- First reduction, 2:1, between a gearmotor and the joint that swings a robot's arm sideways.
- Driven by a 12-tooth pinion: module 0.4, 20°, profile shift +0.3, 4 mm wide, 7.2 mm from this wheel's axis.
- Sits on a 3 mm shaft with a flat 1.2 mm from the axis. Datum: the shaft's shoulder. A ball bearing's face lies 4.1 mm above it, its inner ring 4.1 mm across, in a fixed block.
- A second wheel of the same kind turns on an axis 11.15 mm away.
- Torque from the pinion: 0.15 N m rated, 0.2 peak.
- Sealed, greased, dry.
- 100 a year.

Ratio and pinion give 24 teeth of module 0.4. A shift of −0.3 balances the pinion's +0.3 and keeps the centres at 7.2 mm. The tips are then 10.2 mm across, which leaves 1 mm to the wheel next door.

The pinion pushes with 0.15 / 0.0024 = 62.5 N. On teeth 3.6 mm wide, with a form factor of about 0.3, the root sees 62.5 / (3.6 × 0.4 × 0.3) = 145 MPa. Wear of the flanks matters more, so the wheel is hobbed from 16MnCr5 and case-hardened. In a dry, greased housing it need not be stainless.

The 0.5 mm left up to the bearing is a hub 4 mm across. It touches only the inner ring and holds the teeth off the fixed block. A broached D-bore with 0.03 mm of play takes the torque.

The part in build123d (millimetres):

```python
"""Counter wheel, drawn hub down: its face at Z = 3.6 sits on the shaft's shoulder, and the hub's end at Z = -0.5 meets the bearing."""

import math
from collections import namedtuple
from build123d import *

UP = (0, 0, 1)
DOWN = (0, 0, -1)
LEAD = 0.3
BOND = 0.03  # play of a bonded seat
BACKLASH = 0.08
Gear = namedtuple("Gear", "module teeth shift width bore flat hub helix thinned topped recess", defaults=(0, 0, None, 0, BACKLASH, 0, None))
FLAT3 = 1.2
COUNTER_WHEEL = Gear(0.4, 24, -0.3, 3.6, 3, FLAT3, (4, 0.5))


def pitch_radius(gear):
    return gear.module * gear.teeth / 2 / math.cos(math.radians(gear.helix))


def polar(origin, distance, angle):
    return origin[0] + distance * math.cos(math.radians(angle)), origin[1] + distance * math.sin(math.radians(angle))


def drill_point(d):
    return d / 2 / math.tan(math.radians(59))


Round = namedtuple("Round", "outside inside", defaults=(None,))


def turned(shape, on=Plane.XY, mode=Mode.ADD):
    """Revolves an outline about the Z of a plane."""
    inside = shape.inside or [(0, shape.outside[0][1]), (0, shape.outside[-1][1])]
    corners = [*shape.outside, *inside[::-1]]
    corners = [p for p, q in zip(corners, corners[1:] + corners[:1]) if math.dist(p, q) > 1e-6]
    revolve(Face(Wire.make_polygon([on.from_local_coords((r, 0, z)) for r, z in corners])), Axis(on.origin, on.z_dir), mode=mode)


def bore(at, way, *lengths, lead=LEAD, point=False, through=False):
    """A stepped hole through (diameter, depth) steps, with a lead-in; through: one at the far end as well."""
    outline, start = [], 0
    for d, depth in lengths:
        outline, start = outline + [(d / 2, start), (d / 2, depth)], depth
    (first, _), (last, _) = outline[0], outline[-1]
    if lead:
        outline[:1] = [(first + lead, 0), (first, lead)]
    if through and lead:
        outline[-1:] = [(last, start - lead), (last + lead, start)]
    if point:
        outline.append((0, start + drill_point(2 * last)))
    turned(Round(outline), Plane(at, z_dir=way), Mode.SUBTRACT)


def post(at, way, d, length, mode=Mode.ADD):
    turned(Round([(d / 2, 0), (d / 2, length)]), Plane(at, z_dir=way), mode)


def keyed_hole(d, flat, both=False):
    """A broached hole for a shaft with a flat toward +X, or with two flats."""
    with BuildSketch() as outline:
        Circle((d + BOND) / 2)
        with Locations(*[(side * (flat + BOND / 2 + d / 2), 0) for side in ((1, -1) if both else (1,))]):
            Rectangle(d, 2 * d, mode=Mode.SUBTRACT)
    return outline.sketch


def flank(radius, teeth, module, thinned, shift=0, angle=math.radians(20), topped=0):
    """Radius and half angle of a tooth at its root, on the involute's middle, and at its tip."""
    base, root, tip = radius * math.cos(angle), radius + module * (shift - 1.25), radius + module * (shift + 1 - topped)
    involute = lambda a: math.tan(a) - a
    half = (math.pi / 2 + 2 * shift * math.tan(angle) - thinned) / teeth + involute(angle)
    return [(r, math.degrees(half - involute(math.acos(min(base / r, 1))))) for r in (root, (max(base, root) + tip) / 2, tip)]


def tooth_outline(gear, lapped=0):
    """The gear across its axis, a tooth on +X; lapped: so much is taken off each flank above the root."""
    angle = math.atan(math.tan(math.radians(20)) / math.cos(math.radians(gear.helix)))
    side, edges = flank(pitch_radius(gear), gear.teeth, gear.module, gear.thinned, gear.shift, angle, gear.topped), []
    side[1:] = [(r, a - math.degrees(lapped / pitch_radius(gear))) for r, a in side[1:]]
    for k in range(gear.teeth):
        rise, fall, onward = ([polar((0, 0), r, 360 * (k + n) / gear.teeth + way * a) for r, a in side] for n, way in ((0, -1), (0, 1), (1, -1)))
        edges += [Edge.make_three_point_arc(*rise), Edge.make_line(rise[2], fall[2]), Edge.make_three_point_arc(*fall[::-1]), Edge.make_line(fall[0], onward[0])]
    return Face(Wire(edges))


def teeth(gear, start=0):
    """The toothed rim from start along Z; a helical tooth lies on +X at half its width."""
    outline = Plane.XY.offset(start) * tooth_outline(gear)
    if gear.helix:
        twist = math.degrees(gear.width * math.tan(math.radians(gear.helix)) / pitch_radius(gear))
        add(Solid.extrude_linear_with_rotation(outline.rotate(Axis.Z, -twist / 2), (0, 0, start), (0, 0, gear.width), twist))
    else:
        extrude(outline, gear.width, dir=UP)


gear = COUNTER_WHEEL
both = False

hub = gear.hub[1] if gear.hub else 0
with BuildPart() as wheel:
    teeth(gear)
    if hub:
        post((0, 0, 0), DOWN, *gear.hub)
    if gear.flat:
        extrude(Plane.XY.offset(-hub) * keyed_hole(gear.bore, gear.flat, both), gear.width + hub, mode=Mode.SUBTRACT)
    else:
        bore((0, 0, 0), UP, (gear.bore + BOND, gear.width), lead=0)
    if gear.recess:
        bore((0, 0, gear.width), DOWN, gear.recess, lead=0)

result = wheel.part
```
